- The sprung first stop under a pipette's plunger: it stands firm while filling and yields by 2.5 mm for blow-out.
- Datum: underside of the ledge that it is pressed against, in a calibration screw. Heights in mm.
- Ledge: 1.2 thick, bore 6.7. Below it the screw has a hexagonal opening, 9.1 across flats at the ledge.
- Plunger head: 6 across with rounded edges, flat over 5.2. It must land at +1.8.
- A 3 mm rod slides through the middle.
- Spring from below: 7 inside, 8.8 outside, 8.6 long at rest, standing on a floor at −9.8.
- Fixed post at −6.7, which must stop this part after its 2.5 of travel.
- With the rod out, a 3 mm hexagon key put through this part must turn the screw.
- 40 N from the thumb; 121 °C steam; 20,000 a year.

The part is stop, spring guide and key socket at once. A hexagonal flange, 8.8 mm across flats and 1.2 mm thick, bears under the ledge. It has about 0.14 mm a side in the screw's opening, so it slides freely but turns the screw when it is turned itself.

The through hole is also a hexagon, 3.28 mm at the bottom and 3.15 mm at the top. The rod passes it, and the key drives it.

The nose rises 1.8 mm to meet the plunger's head. About 12.6 mm² of flat face remains round the hole, so 40 N gives 3.2 MPa. The guide below is 6.5 to 6.6 mm across inside the spring and ends at −4.2 mm, which leaves exactly 2.5 mm to the post.

PPS-GF40 holds these heights in steam. It is moulded with the parting on the flange, and draft runs both ways from there.

The model, in build123d:

```python
"""Blow-out sleeve."""

from build123d import *

DRAFT = 0.6
FIRST_STOP = 16
LEDGE_H = 14.2
SLEEVE_FLANGE = 1.2
SLEEVE_GUIDE = 4.2
SLEEVE_AF = 8.8
ROD_D = 3


def outline(plane, *points):
    """A closed sketch through (u, v) or (u, v, corner radius)."""
    with BuildSketch(plane) as sketch:
        Polygon(*[p[:2] for p in points], align=None)
        for u, v, radius in (p for p in points if len(p) == 3):
            fillet(sketch.vertices().sort_by_distance((u, v, 0))[0], radius)
    return sketch.sketch


def profile(*points):
    """The half section (r, z) of a round piece."""
    return outline(Plane.XZ, *points)


def hexagon(z, across):
    with BuildSketch(Plane.XY.offset(z)) as sketch:
        RegularPolygon(across / 2, 6, major_radius=False)
    return sketch.sketch


nose = FIRST_STOP - LEDGE_H
with BuildPart() as sleeve:
    revolve(profile((0, -SLEEVE_GUIDE), (3.25, -SLEEVE_GUIDE), (3.3, 0), (3.15, 0), (3.1, nose - 0.4), (2.8, nose), (0, nose)))
    extrude(hexagon(0, SLEEVE_AF), -SLEEVE_FLANGE)
    extrude(hexagon(-SLEEVE_GUIDE, ROD_D + 0.28), SLEEVE_GUIDE + nose, taper=DRAFT, mode=Mode.SUBTRACT)

result = sleeve.part
```
